This is the lower shell of a 3.8 kg bench mixer, and people lift the mixer by it (37 N). We build 3,000 a year. Measure from the motor axis, bench at z = 0, front −y.

It stands on iron pads at z = 11.5, held by 3.5 mm screws from below at (±44, −99) and (±18, 51). An iron block, x ±59 and y −54 to 41, and a 70 x 44 mm board centred at y = −80 must pass up through its floor during assembly.

The upper housing meets it on a plane 45.1 mm high at y = −97 that rises 7.5° to the rear. The outline there is 141 x 190 mm with bowed sides. Spills run down this joint.

Screws driven from below clamp the lid's bosses, which end at z = 67 over (±48, −54) and (±32, 50), and at z = 33 over (±48, −84). They are 2.9 mm screws, 9.5 mm long.

A power socket with M8 thread, 10 mm flange and 13 mm nut goes through the rear wall at z = 30. One side slide is allowed in the tool.

An indoor shell with long bosses and a curved outline is a job for injection moulding, in ABS with 2.5 mm walls. The sides flare from the sole up to the joint, so the shell draws off its core.

At the joint a lip 1.4 mm high and about 1 mm thick stands inside the outer face. The housing can lap over it and shed spills outside.

The six lid screws sit at the tops of hollow columns, open from below so that a driver reaches up inside. Each column ends in a 2.5 mm roof with a 3.4 mm hole, and its bore keeps the wall thin enough not to sink. Four bosses, 9 mm high with 2.7 mm pilots, take the base screws.

The floor is opened 3 mm wider than the iron block all round, and further forward for the board. At the rear the curved wall gets a flat seat on both faces, so flange and nut clamp squarely. Its 8.3 mm hole uses the one slide.

The model, in CadQuery:

```python
"""Lower body."""

import math
import cadquery as cq

WALL, DRAFT, CORE_DRAFT = 2.5, 1, 0.6
HALF = 70
FRONT = -119.5
REAR = 69.5
WIDEST = -23
SIDE_R = 290
FRONT_R = 270
REAR_R = 245
FRONT_CORNER = 24
REAR_CORNER = 26
SOLE_HALF, SOLE_FRONT, SOLE_REAR, SOLE_CORNER = 68, -117, 63, 22
SOLE = 11.5
TOP = 75.5
SLOPE = 7.5
SEAM_Z = 45.1
CONSOLE_Y = -97
SEAM = cq.Plane((0, CONSOLE_Y, SEAM_Z), (1, 0, 0), (0, -math.sin(math.radians(SLOPE)), math.cos(math.radians(SLOPE))))
LIP = 1.4
PLAY = 0.2
COLUMNS, COLUMN_TOP = [(s * x, y) for s in (1, -1) for x, y in ((48, -54), (32, 50))], 67  # under the lid's high bosses
POSTS, POST_TOP = [(48, -84), (-48, -84)], 33  # under the lid's low bosses
COLUMN_R = 5
SEAT_H = 9
SEATS = [(s * x, y) for s in (1, -1) for x, y in ((44, -99), (18, 51))]
JACK_SEAT_R = 8
JACK = cq.Plane((0, 64.2, 30), (1, 0, 0), (0, math.cos(math.radians(DRAFT)), -math.sin(math.radians(DRAFT))))  # socket for a 5.5 x 2.1 barrel plug
CONTROL_Y = -80
CONTROL_SIZE = (70, 44)
BALLAST = [(32, -54), (59, -33), (59, 0), (55, 31), (33, 41)]


def plan(inset=0, front=FRONT, front_r=FRONT_R, corner=FRONT_CORNER, half=HALF, rear=REAR):
    """Four bowed sides with round corners."""
    outline = cq.Sketch().push([cq.Location((0, front + front_r, 0), (0, 0, 1), 90)]).circle(front_r - inset)
    for x, y, r, turn in ((half - SIDE_R, WIDEST, SIDE_R, 180), (SIDE_R - half, WIDEST, SIDE_R, 0), (0, rear - REAR_R, REAR_R, -90)):
        outline = outline.push([cq.Location((x, y, 0), (0, 0, 1), turn)]).circle(r - inset, mode="i")
    outline = outline.reset().vertices("<Y").fillet(corner - inset)
    outline = outline.reset().vertices(">Y").fillet(REAR_CORNER - inset)
    return outline.reset().faces().val()


def sole_plan(inset=0):
    return plan(inset, SOLE_FRONT, FRONT_R, SOLE_CORNER, SOLE_HALF, SOLE_REAR)


def drafted(inset=0):
    """The upper housing's outline, given at z = TOP and drawn down with its draft."""
    foot = plan(inset - (TOP - SOLE) * math.tan(math.radians(DRAFT))).moved(cq.Location((0, 0, SOLE)))
    return cq.Workplane(obj=cq.Solid.extrudeLinear(foot, cq.Vector(0, 0, TOP - SOLE), DRAFT))


def level(inset):
    """Where a drafted wall meets a sloping plane."""
    above = cq.Workplane(SEAM).rect(400, 400).extrude(100)
    return drafted(inset).cut(above).faces(">Z").val().outerWire()


def turned(*profile):
    """A solid round z from (radius, height) corners."""
    return cq.Workplane("XZ").polyline(profile).close().revolve(360, (0, 0, 0), (0, 1, 0))


def taper(r, z0, z1, draft=DRAFT):
    """A boss or core pin of radius r at its free end z1, growing toward z0."""
    return turned((0, z0), (r + abs(z1 - z0) * math.tan(math.radians(draft)), z0), (r, z1), (0, z1))


def placed(part, places):
    """Copies of a part at (x, y) places."""
    shape = part.val()
    return cq.Workplane("XY").pushPoints(places).eachpoint(lambda loc: shape.moved(loc))


def ballast(margin):
    """The iron block round the motor, its corners cut to clear the body's columns."""
    return (
        cq.Workplane("XY", origin=(0, 0, SOLE))
        .polyline(BALLAST + [(-x, y) for x, y in BALLAST[::-1]])
        .close()
        .offset2D(margin, "intersection")
        .extrude(WALL)
        .edges("|Z")
        .fillet(8 + margin)
    )


def hull(inset):
    """The lower body's flaring form, from its sole to the seam."""
    sole = sole_plan(inset * 0.95).moved(cq.Location((0, 0, SOLE + inset)))
    form = cq.Solid.makeLoft([sole.outerWire(), level(inset)], True)
    return cq.Workplane(obj=form).faces("<Z").edges().fillet(2 - inset / 3)


def floor_opening():
    # passes the drive and the control board
    control = (
        cq.Workplane("XY", origin=(0, CONTROL_Y + 10, SOLE))
        .rect(CONTROL_SIZE[0] + 6, CONTROL_SIZE[1] + 26)
        .extrude(WALL)
        .edges("|Z")
        .fillet(4)
    )
    return ballast(3).union(control)


body = hull(0).cut(hull(WALL))

# the housing laps over this lip and sheds spills
lip = cq.Solid.extrudeLinear(level(WALL / 2 + PLAY), [level(WALL)], cq.Vector(0, 0, LIP))
body = body.union(cq.Workplane(obj=lip))

for places, top in ((COLUMNS, COLUMN_TOP), (POSTS, POST_TOP)):
    body = body.union(placed(taper(COLUMN_R, SOLE + 1, top, CORE_DRAFT), places))
    body = body.cut(placed(taper(3.3, SOLE, top - WALL, CORE_DRAFT), places))
    body = body.cut(cq.Workplane("XY", origin=(0, 0, top)).pushPoints(places).circle(1.7).extrude(-(WALL + 1)))

body = body.union(placed(taper(3.6, SOLE + 1, SOLE + SEAT_H), SEATS))
body = body.cut(placed(taper(1.35, SOLE, SOLE + SEAT_H, CORE_DRAFT), SEATS))
body = body.cut(floor_opening())

# flat seat for the socket and its nut
narrowing = 26 * math.tan(math.radians(1))
seat = (
    cq.Workplane(JACK)
    .workplane(offset=-WALL)
    .center(0, 3.5)
    .polyline([(narrowing - 19 / 2, -13), (19 / 2 - narrowing, -13), (19 / 2, 13), (-19 / 2, 13)])
    .close()
    .extrude(2.3)
)
body = body.union(seat.intersect(hull(WALL / 2)))
body = body.cut(cq.Workplane(JACK).circle(JACK_SEAT_R).extrude(3))
body = body.cut(cq.Workplane(JACK).circle(4.15).extrude(-(WALL + 1)))

result = body
```
